Please design the conductor that stands between a contactor terminal and the busbar above it. Three work side by side, and together they carry 361 A for hours, with 15% overload. One unit holds 18, so 18,000 a year.

With the datum at the middle of the terminal's top face, the underside of the bar is 58 mm up and parallel. The terminal is brass, 19 x 18, tapped M6. The bar is tinned aluminium with a 6.6 mm hole straight above. One long M6 screw from the top of the bar clamps the whole joint.

The terminal sits in a pocket of the contactor's housing, 19 wide, with its inner wall 9.5 from the datum. Air in the cabinet is at 40 C and still.

A plain tube does the whole job: the screw runs through it and the two ends are the contacts. I turn it from copper and face both ends square, so the three posts of a set are equally long and the bar rests on all of them.

Its length is the given 58. The outside is 14, which leaves 2.5 mm to the pocket's walls and sits fully on the terminal. The bore is 7, so the M6 screw passes with 0.5 all round.

That leaves 115 mm2 of copper. At 115% load the posts average 1.15 x 361 / 3 = 138 A, or 1.2 A/mm2, which is light for copper in still air, even if they share unevenly.

The post is tinned, because it meets brass at one end and tinned aluminium at the other. There is no thread, shoulder or flat, so it can go in either way up.

The part in CadQuery (millimetres):

```python
"""Contactor post."""

import cadquery as cq

SHEET = 2  # thickness of the sheet that the contactor stands on
RAIL_H = 11
FLOOR_Z = RAIL_H + SHEET
FOOT_SEAT = (39, 21)
SINK_H = 106
SINK_Z = FLOOR_Z + FOOT_SEAT[1]
TERMINAL_H = 69
POST_D, POST_BORE = 14, 7
BAR_Z = SINK_Z + SINK_H
POST_H = BAR_Z - FLOOR_Z - TERMINAL_H

result = cq.Workplane("XY").circle(POST_D / 2).circle(POST_BORE / 2).extrude(POST_H)
```
